The steel tool flange of a press robot is held by eight M10 screws deep in its central recess. Please cover them, so that lubricant and scrap slivers don't collect round the heads. Measured from the tool face inward, the recess is 63 mm in bore down to 10.5 mm, where a ledge 1 mm wide runs round it. The screw heads stand on a 44 mm circle and end at 11 mm. Tools use the first 7 mm of the bore as their register, so that stays free. The cover must hold at any angle and in fast turns, yet come out without damage to the bore when the flange is taken off. We make 200 robots a year.

There is no room for screws or a rim: the cover has to live between 7 and 10.5 mm and hold by itself. A pressed disc does that. It is 2.5 mm thick and rests on the ledge, so its outer face lies 8 mm in, and the tool's register stays free. The screw heads end 0.5 mm behind it.

It is turned from 6061-T6 bar and parted off. Aluminium is softer than the steel bore and won't score it, and it grips harder when warm. The disc is 0.08 mm larger than the bore. That strains it by 0.13%, about 130 MPa, well under its yield; only at the edge of the hole in its centre does that about double. Small chamfers lead it in.

To get it out, an M5 thread goes through the centre, inside the ring of heads. A screw turned into it pushes against the flange's floor and lifts the disc off. The disc is spent after that. Its grip, 130 MPa on 495 mm² of edge, takes up to 10 kN to slide at a friction of 0.15, but its middle bends for good at about 3 kN. So it domes, which eases its grip, and comes out bent. Press in a new one each time.

Left open, the thread would be a 5 mm hole, through which lubricant and fine slivers reach the heads. So an M5 x 5 set screw closes it, put in flush with thread lock once the disc is pressed home. It stands 2.5 mm out of the disc's back, in the middle of the ring of heads and 8 mm short of the flange's floor. It comes out again to make way for the longer screw.

CAD program (CadQuery, mm):

```python
"""Flange cap. z = 0 is its outer face, 8 mm in from the tool face, and z points on into the flange."""

import cadquery as cq

WIDE_TIGHT = 0.04
FLANGE_RECESS = 63

result = (
    cq.Workplane("XY")
    .circle(FLANGE_RECESS / 2 + WIDE_TIGHT)
    .extrude(2.5)
    .faces("<Z or >Z")
    .edges()
    .chamfer(0.4)
    .faces(">Z")
    .workplane(origin=(0, 0, 2.5))
    .hole(5)  # Jacking hole: a screw in it lifts the cap off the flange's screws; until then an M5 x 5 set screw closes it
)
```
